This tool rises from below on a 32 mm stroke and pushes the first turn of a spring forward by up to 18 mm, which opens the pitch while 8 mm wire keeps running behind it. At the top of the stroke, measured from the point where the tool's centre line crosses the running wire's axis, a mandrel ends 8 mm to the left and a wire guide begins 22 mm to the left, a closed turn's axis lies 8 mm in front, and the holder's pocket floor 12 mm behind; the pocket, 40 mm wide and 20.5 mm deep, runs from 103.5 to 200.5 mm down, with a 12 mm hold-down screw at 128.5 mm. A 16 mm backing screw through the pocket's end sets the tool's height and takes its thrust. The tool must set 6 mm up and 42 mm down, leave the wire free at the bottom of the stroke, and take 5.5 kN near the wire line (an estimate still to be tested) among hard scale, and 40 are needed a year.

Wire and scale rub along the slope under load, so the wedge is D2 tool steel, milled soft and hardened, with shank and back ground.

The blade is 11.4 mm wide and rises between mandrel and guide with 0.6 and 2 mm to spare. Its back runs 1 mm in front of the running wire. The tip is 1 mm thick and enters behind the closed turn's axis, so it drives the turn forward; from there the slope gains 19 mm over 30 mm. Set fully up, the tip stands 26 mm above the wire's axis at the top of the stroke, which gives the full 18 mm of push, and at the bottom 6 mm below it, 2 mm clear of the wire. At the zero setting it goes from 20 mm above the axis to 12 mm below, and pushes the turn by about 14 mm. A tip 6 mm higher on the blade would give the full push at the zero setting, but set more than 2 mm up it would lose its clearance, and set 6 mm up it would stay level with the wire's axis, in the closed turn's way.

The thick part of the blade ends 42 mm before the pocket's mouth, which leaves the full setting range. A recess 60 mm long for the hold-down screw keeps a loosened tool in.

The shank is weakest at the pocket's mouth: 5.5 kN × 103.5 mm = 570 N m on 2420 mm³ gives 235 N/mm².

The model, in CadQuery:

```python
"""Pitch wedge. Its blade comes up between the exit guide and the mandrel, before the running wire, and its slope pushes the first turn out.
Drawn 21.5 mm below the top of the stroke: x runs to the left, y down from the wire's axis, and z forward, with the wire's axis at z = 75."""

import math
import cadquery as cq


def polar(radius, angle, about=(0, 0)):
    return (about[0] + radius * math.cos(math.radians(angle)), about[1] + radius * math.sin(math.radians(angle)))


PLAY = 0.05  # of the shank across its pocket, both sides together
WIRE_D = 8
WIRE_OUT = 75
CRANK_Y, THROW, CRANK_POSE = 467, 16, 70
CRANK_PIN = polar(THROW, 90 + CRANK_POSE, (0, CRANK_Y))
STROKE_LEFT = round(CRANK_PIN[1] - CRANK_Y + THROW, 1)
HOLDER_Y = (125, 247)
TOOL_HALF, TOOL_Z, TOOL_END, TOOL_CORNER = 20, (63, 83), 180, 5.5
TOOL_SETTING = (-6, 42)  # up and down, by the backing screw
TOOL_CLAMP_Y = 150
TOOL_SET_SCREW, TOOL_FLAT = 12, 1.5  # it bears in a recess so deep, which keeps the loosened tool in
BLADE_GAP = 0.6
WEDGE_TIP, WEDGE_RISE, WEDGE_RAMP, WEDGE_ROOT = STROKE_LEFT - 26 - TOOL_SETTING[0], 20, 30, 58  # set fully up, its tip goes from 6 under the wire line to 26 over it, and spreads the turn by 18
MANDREL = (16, 36)

SHANK_HALF, BLADE_X, BUTT_BEVEL = TOOL_HALF - PLAY / 2, MANDREL[0] / 2 + BLADE_GAP, TOOL_CORNER + 0.5
BUTT = [(SHANK_HALF, TOOL_END - BUTT_BEVEL), (SHANK_HALF - BUTT_BEVEL, TOOL_END), (BUTT_BEVEL - SHANK_HALF, TOOL_END), (-SHANK_HALF, TOOL_END - BUTT_BEVEL)]


def tool_recess():
    start = TOOL_CLAMP_Y - TOOL_SETTING[1] - TOOL_SET_SCREW / 2
    length = TOOL_SETTING[1] - TOOL_SETTING[0] + TOOL_SET_SCREW
    return (
        cq.Workplane("XY", origin=(0, start, TOOL_Z[1] - TOOL_FLAT))
        .box(TOOL_SET_SCREW + 2, length, TOOL_FLAT, centered=(True, False, False))
        .edges("|Z")
        .fillet(TOOL_CORNER)
    )


WEDGE_BACK, WEDGE_HEEL = WIRE_OUT + WIRE_D / 2 + 1, HOLDER_Y[0] - TOOL_SETTING[1]
WEDGE_UNDERSIDE = [(WEDGE_TIP, WEDGE_BACK), (WEDGE_ROOT - 10, WEDGE_BACK), (WEDGE_ROOT + 15, TOOL_Z[0])]
WEDGE_SLOPE = [
    (WEDGE_HEEL, TOOL_Z[1]),
    (WEDGE_ROOT + 7, WEDGE_BACK + WEDGE_RISE),
    (WEDGE_TIP + WEDGE_RAMP, WEDGE_BACK + WEDGE_RISE),
    (WEDGE_TIP, WEDGE_BACK + 1),
]
WEDGE_OUTLINE = [(-SHANK_HALF, WEDGE_HEEL + 5), (BLADE_X, WEDGE_ROOT), (BLADE_X, WEDGE_TIP), (SHANK_HALF, WEDGE_TIP), *BUTT]

profile = (
    cq.Workplane("YZ")
    .polyline([*WEDGE_UNDERSIDE, (TOOL_END, TOOL_Z[0]), (TOOL_END, TOOL_Z[1]), *WEDGE_SLOPE])
    .close()
    .extrude(SHANK_HALF, both=True)
    .edges(cq.selectors.NearestToPointSelector((0, WEDGE_ROOT - 10, WEDGE_BACK)))
    .fillet(6)
    .edges(cq.selectors.NearestToPointSelector((0, WEDGE_HEEL, TOOL_Z[1])))
    .fillet(6)
)

outline = (
    cq.Workplane("XY")
    .polyline(WEDGE_OUTLINE)
    .close()
    .extrude(WEDGE_BACK + WEDGE_RISE)
    .edges(cq.selectors.NearestToPointSelector((BLADE_X, WEDGE_ROOT, (WEDGE_BACK + WEDGE_RISE) / 2)))
    .fillet(10)
)

result = profile.intersect(outline).cut(tool_recess())
```
